- Covers one end of a battery that sticks out of a robot's chassis, with its terminals and fuse. It comes off whenever the battery is changed.
- Datum: x along the robot from the battery's middle, y outward from the robot's middle plane, z from the ground.
- Chassis flank: y 205, up to 1 mm further in or out as welded, with an opening x ±116, z 120 to 238.
- The battery's tray is a plate with its underside at z 120. It reaches x ±114 and y 278, and has M4 threads from below at x ±104, y 262. A weld runs along its underside at the flank.
- Battery top: z 230. Its handle reaches y 272.
- The wheels come as near as x ±132. Nothing may stand out past y 315.
- Load: knocks from shoes and trolleys. Paint mist outside.
- 40 a year.

This is a cover, so thin sheet will do: 1.5 mm DC01, laser-cut, bent into an open box and powder-coated. At 40 a year a drawing tool wouldn't pay.

The box is 240 mm long, 124.5 high and 80 deep. Inside, it clears the tray by 4.5 mm at each end and 5.5 mm in front. Outside, it stays 12 mm from the wheels. Its open side meets the flank and covers the opening at the top and both ends; the tray closes most of the bottom. The bent walls don't meet at the four corners, though: they leave a slot 2.8 mm wide at each, 77 mm long at the upper two and 71 mm at the lower two, and paint mist would get in to the terminals. So these slots are filled with polyurethane sealant after coating, flush with the outside. Past the lower two, where the lower wall ends short of the flank, a hole 4.5 by 6 mm would also stay open between the tray's end and the box's end wall. A pad of closed-cell foam, 6 mm thick and 12 mm square, is stuck inside each end wall there, level with its edge at the flank and standing on the lower wall; the tray's end squeezes it to 4.5 mm.

The lower wall lies flat under the tray, and two slots at x ±104 take the screws. So two screws free the pod, and none shows from the side. That wall ends 6 mm short of the others, because it would otherwise run on to the tray's weld and hold the box off the flank.

Two round holes wouldn't suit a welded flank. It may stand 1 mm further in or out, and a 4.5 mm hole gives an M4 screw only 0.25 mm each way: the screws would miss their threads, or the box would stand off the flank. So the holes are slots 4.5 mm wide and 7.5 mm long, lengthwise along y. They give 1.75 mm each way, enough for the flank and the bends. The model below leaves out the sealant and the foam pads.

The part in CadQuery (millimetres):

```python
"""Battery pod. Origin: the middle of its outer face, which is at y 285, z 180.75 on the robot. Here x runs along the robot, y up and z inward to the flank."""

import math
import cadquery as cq

CHASSIS_Y = 205
POD_X, POD_Y, POD_Z, POD_TOP, POD_T = 120, 285, 118.5, 243, 1.5
STRAP_SCREW_X = 104
POD_SCREW_Y = 262
POD_FLOAT = 1.5  # the screws' slots are longer by this at each end, as the welded flank stands up to 1 mm further in or out
CLEAR = {3: 3.4, 4: 4.5, 5: 5.5, 6: 6.6, 8: 9}


def wall(edge, heading, width, height, t):
    """A wall with its bend, from the floor's edge up; the inner bend radius is one thickness."""
    s = math.sqrt(0.5)
    return (
        cq.Workplane("XZ")
        .moveTo(edge, 0)
        .threePointArc((edge + 2 * t * s, 2 * t * (1 - s)), (edge + 2 * t, 2 * t))
        .lineTo(edge + 2 * t, height)
        .lineTo(edge + t, height)
        .lineTo(edge + t, 2 * t)
        .threePointArc((edge + t * s, 2 * t - t * s), (edge, t))
        .close()
        .extrude(width / 2, both=True)
        .rotate((0, 0, 0), (0, 0, 1), heading)
    )


def pan(length, width, depth, t, short=0):
    """A sheet with four walls bent up, by its outer sizes; the lower wall may end short."""
    x, y = length / 2 - 2 * t, width / 2 - 2 * t
    return (
        cq.Workplane("XY")
        .rect(2 * x, 2 * y)
        .extrude(t)
        .union(wall(y, 90, 2 * x - 1, depth, t))
        .union(wall(y, 270, 2 * x - 1, depth - short, t))
        .union(wall(x, 0, 2 * y - 1, depth, t))
        .union(wall(x, 180, 2 * y - 1, depth, t))
    )


def pod_slots():
    """In the lower wall, lengthwise toward the flank."""
    z = POD_Y - POD_SCREW_Y
    return (
        cq.Workplane("XZ", origin=(0, -(POD_TOP - POD_Z) / 2, 0))
        .pushPoints([(STRAP_SCREW_X, z), (-STRAP_SCREW_X, z)])
        .slot2D(CLEAR[4] + 2 * POD_FLOAT, CLEAR[4], 90)
        .extrude(-2 * POD_T)
    )


# The sealant in its four corners and the foam pads at the tray's ends aren't drawn.
pod = pan(2 * POD_X, POD_TOP - POD_Z, POD_Y - CHASSIS_Y, POD_T, short=6)  # clears the tray's weld

result = pod.cut(pod_slots())
```
